A small robot's track runs on sprockets made of two halves, and this is the outer half, whose face is seen. The links have a 14.3 mm pitch and round knuckles of 3.2 mm radius; twelve go round a full turn. Each link has a slit 2.6 mm wide for this half's teeth, flared to 4.4 mm, and may arrive up to 1.7 mm aside in a skid turn. The inner half is a 2 mm disc with matching teeth, and the two discs' middles must lie 12.4 mm apart. Around the common axis it has a recess 8 mm wide and 1.2 mm deep, three holes at 8.6 mm radius for 2.9 × 13 mm tapping screws, and two 3.3 mm holes, tapered 10° a side, at 9.2 mm radius, 60° either side of one screw. Each screw hole lies in line with a tooth. The sprocket turns with up to 0.06 N m on indoor floors. We need 600 a year.

Both rows of teeth must push together, so alignment with the other half matters more than strength: 0.06 N m at a pitch radius of 27.6 mm is only 2.2 N.

I print it in PETG, face down, with a drum rising behind the disc. The drum is 10.4 mm long, which sets the discs 12.4 mm apart, and 24 mm in diameter, which leaves 2.2 mm of wall outside the screws' pilot holes. These are 11.5 mm deep and stop 0.9 mm short of the visible face. A spigot centres the halves, and two conical pegs, 0.1 mm thinner than their holes, keep the rows of teeth within 0.2 mm of each other.

The disc is 2 mm thick, with 0.3 mm free on each side in the slit. Seats of 3.6 mm radius receive the knuckles. The teeth are bevelled from both faces to 0.6 mm at the tip, so they still find a link that comes in aside. Twelve windows lighten the disc, and the spokes between them run out to the seats.

CAD program (build123d, mm):

```python
"""Outer sprocket. z = 0 is the closed face that shows."""

import math
from build123d import *

PITCH = 14.3
TEETH = 12
STEP = 360 / TEETH
KNUCKLE_R = 3.2
PITCH_R = PITCH / 2 / math.sin(math.pi / TEETH)
DISC_X = 6.2  # each disc's middle from the track's middle
DISC_T = 2
TOOTH_R = 3.7
TOOTH_CHAMFER = 0.6  # on the face that lies on the print bed
TOOTH_TAPER, TOOTH_TAPER_L = 0.8, 3.5  # on the other face
SEAT_R = KNUCKLE_R + 0.4
ROOT_R = PITCH_R - KNUCKLE_R - 0.1  # 0.1 free under each knuckle
SEAT = Vector(ROOT_R + SEAT_R, 0).rotate(Axis.Z, STEP / 2)
CROWN_R = SEAT.X - math.sqrt((TOOTH_R + SEAT_R) ** 2 - SEAT.Y**2)  # centre of a tooth's round
TIP_R = CROWN_R + TOOTH_R
PETAL_IN = 12.5
PETAL_OUT = 22.5
SPOKE_W = 2.2
DRUM_D = 24
DRUM_L = 2 * DISC_X - DISC_T
SPIGOT_D, SPIGOT_H = 8, 1
PEG_D = 3.2
PEG_H = 1.6
PEG_TAPER = 10
PEG_R, PEG_ANGLE = 9.2, 60  # between the screws
HUB_SCREW_R = 8.6
HUB_SCREWS = 3
PILOT_D, PILOT_L = 2.3, 11.5  # for 2.9 tapping screws
UP = (Align.CENTER, Align.CENTER, Align.MIN)


def outline_sprocket():
    """Twelve round teeth between the knuckles' seats, with a petal window under each tooth."""
    half = math.pi / TEETH
    tooth = Vector(CROWN_R, 0)
    flank = tooth + (SEAT - tooth).normalized() * TOOTH_R
    root = SEAT.normalized() * ROOT_R
    beside_spoke = lambda x: x * math.tan(half) - SPOKE_W / 2 / math.cos(half)
    with BuildSketch() as petal:
        Polygon((PETAL_IN, -beside_spoke(PETAL_IN)), (PETAL_OUT, -beside_spoke(PETAL_OUT)),
                (PETAL_OUT, beside_spoke(PETAL_OUT)), (PETAL_IN, beside_spoke(PETAL_IN)), align=None)
        fillet(petal.vertices().group_by(Axis.X)[-1], 3.5)
        fillet(petal.vertices().group_by(Axis.X)[0], 0.8)
    with BuildSketch() as disc:
        with BuildLine():
            lower = Vector(flank.X, -flank.Y)
            for n in range(TEETH):
                turned = lambda point, more=0: point.rotate(Axis.Z, (n + more) * STEP)
                ThreePointArc(turned(lower), turned(Vector(TIP_R, 0)), turned(flank))
                ThreePointArc(turned(flank), turned(root), turned(lower, 1))
        make_face()
        with PolarLocations(0, TEETH):
            add(petal.sketch, mode=Mode.SUBTRACT)
    return disc.sketch


def toothed_disc():
    """The teeth are thinned from both faces, so that they find the links' slits in a skid turn."""
    outline = outline_sprocket()
    with BuildPart() as disc:
        extrude(outline, amount=DISC_T)
        chamfer(disc.faces().sort_by(Axis.Z)[0].outer_wire().edges(), TOOTH_CHAMFER)
        with BuildSketch(Plane.XZ):
            Polygon((TIP_R - 2 * TOOTH_TAPER_L, DISC_T + TOOTH_TAPER), (TIP_R + TOOTH_TAPER_L, DISC_T - 2 * TOOTH_TAPER),
                    (TIP_R + TOOTH_TAPER_L, DISC_T + TOOTH_TAPER), align=None)
        revolve(axis=Axis.Z, mode=Mode.SUBTRACT)
    return disc.part


def outline_pegs(d):
    with BuildSketch() as pegs:
        with PolarLocations(PEG_R, 2, -PEG_ANGLE, 2 * PEG_ANGLE, endpoint=True):
            Circle(d / 2)
    return pegs.sketch


disc, pegs = toothed_disc(), outline_pegs(PEG_D)
with BuildPart() as half:
    add(disc)
    with Locations((0, 0, DISC_T)):
        Cylinder(DRUM_D / 2, DRUM_L, align=UP)
    with Locations((0, 0, DISC_T + DRUM_L)):
        Cylinder(SPIGOT_D / 2 - 0.1, SPIGOT_H, align=UP)
    chamfer(half.edges().group_by(Axis.Z)[-1], 0.3)
    with Locations((0, 0, DISC_T + DRUM_L)), PolarLocations(HUB_SCREW_R, HUB_SCREWS):
        CounterSinkHole(PILOT_D / 2, PILOT_D / 2 + 0.4, PILOT_L, counter_sink_angle=90)
    extrude(Plane.XY.offset(DISC_T + DRUM_L) * pegs, amount=PEG_H, taper=PEG_TAPER)

result = half.part
```
